The rear half of a mobile robot's base needs a removable cover wall, 100 a year, that slides on lengthwise and meets a front half at mid-length. It follows an outline of 1,000 × 700 mm with R110 corners, from 65 to 263 mm above the floor. From mid-length, centreline and floor, it must clear Ø200 wheels at x 0, height 100, which move 5 mm up and down; take M5 screws in its end face at y ±181, heights 105 and 235; hold a connector by M4 screws at y −204, heights 157 and 201; pass the thin lead of a safety contact edge, which is glued round its foot, at y −220, height 76.5; and let a 10 mm high light strip show round each corner, from x 338 to y ±200 at height 112. Four lugs welded inside its sides guide and hold them: at x 185 they slide onto arms of the chassis floor, at height 72, and at x 30 under the hood's top, at height 261. People touch it and brush past.

One strip of 2 mm DC01 makes the whole U, with both corners rolled to R110. There is no seam at the end of the vehicle, and a laser, rolls and a welder for the lugs are all it needs at 100 a year.

It starts 0.5 mm short of mid-length, so the two halves meet with a 1 mm gap and do not jam as they slide home. The wheel arch has a radius of 106 mm, 6 mm more than the wheel, which covers its 5 mm of movement. Above the arch 57 mm of sheet remains.

The light slots are 10.4 mm high, which leaves 0.2 mm above and below the strip. They are cut in the flat and rolled with the corner. Four Ø6.6 holes take the M5 screws with room for the wall's position; Ø4.5 and Ø6 holes serve connector and lead.

Hands meet the cut edges, so these are brushed to a 0.3 mm break before rolling. White powder coating finishes it.

The model, in CadQuery:

```python
"""Rear hood wall."""

import math
import cadquery as cq

CLEAR = {3: 3.4, 4: 4.5, 5: 5.5, 6: 6.6, 8: 9.0, 10: 11.0}
LENGTH, CORNER = 1000, 110
WIDTH = 700
SKIRT_Z = 65
HOOD_Z = 263
EDGE_BREAK = 0.3  # on the cut edges of the large sheets that a hand meets
PLATE_T = 8
HOOD_T = 2
MEMBER_Y = 170
MEMBER_OUT = MEMBER_Y + PLATE_T / 2
LUG = 30
WHEEL_D = 200
ARCH_R = 106
AXLE_Z = WHEEL_D / 2
HOOD_PLAY = 0.5
WALL_Z = (105, 235)
WALL_SCREWS = [(s * (MEMBER_OUT - PLATE_T + LUG / 2), z) for s in (-1, 1) for z in WALL_Z]  # in each end face
DOCK = (60, 24)
DOCK_EAR = 22
DOCK_Y = -MEMBER_OUT - DOCK[0] / 2
LIGHT_X = 338
LIGHT_Y = 200
LIGHT_Z = 112
LIGHT_H = 10
EDGE_H = 23
EDGE_LEAD = (-220, SKIRT_Z + EDGE_H / 2)  # in the end face
SCANNER_SHELF = 209
BRACKET_HOLES = [(-18, 30), (18, 30)]
DOCK_Z = SCANNER_SHELF - BRACKET_HOLES[0][1]  # height of the connector's middle
BOND_GAP = 0.2


def body(inset=0.0):
    return (
        cq.Workplane("XY", origin=(0, 0, SKIRT_Z))
        .rect(LENGTH - 2 * inset, WIDTH - 2 * inset)
        .extrude(HOOD_Z - SKIRT_Z)
        .edges("|Z")
        .fillet(CORNER - inset)
    )


def is_cut_edge(edge):
    """All edges but those through the sheet's thickness and those where the round corners run into the flats."""
    c = edge.Center()
    through = math.isclose(edge.Length(), HOOD_T, abs_tol=1e-4)
    tangent = abs(c.x - (LENGTH / 2 - CORNER)) < 1e-3 or abs(abs(c.y) - (WIDTH / 2 - CORNER)) < 1e-3
    return not (through or tangent)


# Half of the body's outline, from x = HOOD_PLAY round the end
other_half = cq.Workplane("XY").box(LENGTH, 2 * WIDTH, LENGTH, centered=(False, True, False)).translate((HOOD_PLAY - LENGTH, 0, 0))
wall = body().cut(body(HOOD_T)).cut(other_half)

arch = cq.Workplane("XZ", origin=(0, 0, AXLE_Z)).circle(ARCH_R).extrude(WIDTH, both=True)
wall = wall.cut(arch)

lights = (
    cq.Workplane("XY", origin=(0, 0, LIGHT_Z))
    .pushPoints([((LENGTH + LIGHT_X) / 2, s * (WIDTH + LIGHT_Y) / 2) for s in (-1, 1)])
    .box(LENGTH - LIGHT_X, WIDTH - LIGHT_Y, LIGHT_H + 2 * BOND_GAP)
)
wall = wall.cut(lights)

wall = wall.edges().filter(is_cut_edge).chamfer(EDGE_BREAK)

# In the end face: the wall's own screws, those of its plug, and the contact edge's lead
wall = (
    wall.copyWorkplane(cq.Workplane("YZ", origin=(LENGTH / 2, 0, 0)))
    .pushPoints(WALL_SCREWS)
    .hole(CLEAR[6], HOOD_T)
    .copyWorkplane(cq.Workplane("YZ", origin=(LENGTH / 2, 0, 0)))
    .pushPoints([(DOCK_Y, DOCK_Z + s * DOCK_EAR) for s in (-1, 1)])
    .hole(CLEAR[4], HOOD_T)
    .copyWorkplane(cq.Workplane("YZ", origin=(LENGTH / 2, 0, 0)))
    .pushPoints([EDGE_LEAD])
    .hole(6, HOOD_T)
)

result = wall
```
